Seal between a robot wrist's housing and its screwed-on cap.

- Housing: a round barrel, 77 outside and 69 bore, cut off at 20° from square. The seal lies on that flat, sloping rim.
- Cap: its edge is parallel to the rim, 72 inside and 78.2 outside (measured square to the barrel, like the housing), so it stands 0.6 mm proud of the housing all round. Its three screws pull it against hard stops that leave a gap of 2 mm.
- The cap is printed and the housing painted, so neither face is perfectly flat. Three screws can't press hard.
- Keeps out dust and the water of a wet cloth; no pressure.
- The cap is opened for service, and the seal should come away with it.
- It mustn't reach into the bore, where there are wires.
- 60 a year.

Three small screws and a printed cap rule out hard rubber. I use closed-cell EPDM foam: it gives way easily, and its cells don't soak up water.

The hard stops leave 2 mm, so the sheet is 3 mm thick and squeezed by a third. That takes up unevenness in both faces and still leaves the foam some spring.

A round barrel cut at 20° has an elliptical rim. The gasket is therefore an ellipse, 81.9 x 77 outside, which is 77 / cos 20° in the long direction. Inside it stands 0.4 mm back from the bore's edge all round, so that squeezed foam doesn't bulge on to the wires. That leaves a band 3.6 to 3.9 mm wide. The cap's wall is thinner than the housing's and squeezes only part of it: 2.5 mm at the sides, 2 mm at the slope's high end and 3.3 mm at its low end. With no pressure to hold, that is enough; the rest of the foam stands free inside the cap.

It is cut flat from sheet by laser, with no die to pay for, and glued to the cap so that both come off together. Across the 2 mm gap the cap's edge lies 0.7 mm further up the slope than the housing's (2 x tan 20°), so a gasket centred on the cap would reach 0.3 mm into the bore. Glue it flush with the cap's edge at the slope's low end, which leaves 1.3 mm of the edge bare at the high end and 0.6 mm at each side.

CAD program (FreeCAD, mm):

```python
"""Small gasket."""

import math
import FreeCAD as App
import Part
from FreeCAD import Vector

CAP_SLANT = 20
GASKET = 3
d = 77
# the inside
wall = 4
bore = d - 2 * wall

stretch = 1 / math.cos(math.radians(CAP_SLANT))


def elliptic_prism(rx, ry):
    edge = Part.Ellipse(Vector(0, 0, 0), rx, ry).toShape()
    return Part.Face(Part.Wire(edge)).extrude(Vector(0, 0, GASKET))


outer = elliptic_prism(d / 2 * stretch, d / 2)
inner = elliptic_prism(bore / 2 * stretch + 0.4, bore / 2 + 0.4)

result = outer.cut(inner)
Part.show(result)
```
